Background: a gearmotor lies in a pocket of a crawler's track housing and drives a mitre gear. This part holds the gearhead's front end.

Requirements, from the motor's axis and the gearhead's front face:
- Gearhead 22 mm in diameter, with a centring boss 10 mm across and 1 mm high, and four M2 threads on a 16.5 mm circle at 45 degrees.
- The housing offers a slot 6.5 mm wide and 26 mm across, with rounded ends. Its front wall is 2 mm ahead of the gearhead's face.
- The slot's floor is 12 mm from the axis. A lid closes it 15.3 mm away on the other side.
- The mitre gear turns close in front, so nothing may stand forward of the slot. Its hub, 9 mm across, reaches back into the slot, to 1.3 mm from the gearhead's face.
- Peak torque 0.85 N m; gear thrust about 40 N toward the motor.
- The motor must lift out with the lid off.
- 120 a year.

The slot and lid can do the holding, so the part is a block that drops in and needs no screws of its own. It is 6.4 mm thick, 25.7 mm across and 27.2 mm high, a sliding fit in the slot, and its edges are rounded to 3 mm to follow the slot's ends. Torque goes into the slot's ends through the block's rounded sides.

From behind, a 22.2 mm recess takes the gearhead 4.4 mm deep and clears its rim by 0.1 mm. That leaves a web just under 2 mm thick in front, with a 10 mm hole that centres the boss and clears the gear's hub by 0.5 mm. Four M2 screws are countersunk in the web, so their heads stay clear of the mitre gear.

The wall toward the slot's floor is only 0.85 mm, because the gearhead itself comes within 1 mm of that floor. I mill it from 6061-T6: recess from one face, countersinks from the other. The back face is flat to only 9.85 mm from the middle, and the recess reaches 11.1 mm, so at both sides it runs out into the rounding, 0.3 mm short of the back. That leaves a sharp edge of about 65 degrees, which is broken by 0.2 mm in deburring; the wall ahead of it thickens to 1.75 mm.

The model, in build123d:

```python
"""Motor holder."""

from functools import cache
from math import cos, radians, sin
from build123d import *

CLEAR = {1.6: 1.8, 2: 2.4, 2.5: 2.9, 3: 3.4, 4: 4.5}
PLAY = 0.1
CORE = 13.5
MOTOR_Z = 1.8
MOTOR_SCREW_R = 8.5
HOLDER_THICK = 6.5
HOLDER_WEB = 2
HOLDER_HALF = 13
GEARHEAD_D = 22
GEARHEAD_FLOOR = MOTOR_Z + GEARHEAD_D / 2 + 1
UP, DOWN = (Align.CENTER, Align.CENTER, Align.MIN), (Align.CENTER, Align.CENTER, Align.MAX)
PX = (1, 0, 0)
NX = (-1, 0, 0)
PY = (0, 1, 0)
PZ = (0, 0, 1)


def at(x, y, z, toward=PZ, along=None):
    """A place whose z points toward the given way, and whose x runs along the second."""
    return Location(Plane((x, y, z), x_dir=along or (PY if abs(toward[0]) > 0.99 else PZ if abs(toward[2]) < 1e-6 and toward[0] else PX), z_dir=toward))


def polar(r, angle):
    return r * cos(radians(angle)), r * sin(radians(angle))


def ring(r, count, start=0):
    return [polar(r, start + 360 * k / count) for k in range(count)]


def bore(d, depth):
    Cylinder(d / 2, depth, align=DOWN, mode=Mode.SUBTRACT)


def sunk(d, mouth):
    """A 90 degree countersink or lead-in from mouth down to d."""
    Cone(d / 2, mouth / 2, (mouth - d) / 2, align=DOWN, mode=Mode.SUBTRACT)


def countersunk(d, depth):
    """For an ISO 10642 screw."""
    bore(CLEAR[d], depth)
    sunk(CLEAR[d], round(2.24 * d + 0.1, 1))


@cache
def make_motor_holder():
    with BuildPart() as holder:
        with BuildSketch(Plane.XY.offset(PLAY / 2 - CORE - MOTOR_Z)):
            with Locations((HOLDER_WEB - HOLDER_THICK / 2, 0)):
                RectangleRounded(HOLDER_THICK - PLAY, 2 * HOLDER_HALF - 3 * PLAY, 3)
        extrude(amount=CORE + GEARHEAD_FLOOR - PLAY)
        with Locations(at(0, 0, 0, NX)):
            Cylinder(GEARHEAD_D / 2 + PLAY, HOLDER_THICK, align=UP, mode=Mode.SUBTRACT)
            bore(10, HOLDER_THICK)
        with Locations([at(HOLDER_WEB - PLAY / 2, y, z, PX) for y, z in ring(MOTOR_SCREW_R - 0.25, 4, 45)]):
            countersunk(2, HOLDER_WEB)
    return holder.part


result = make_motor_holder()
```
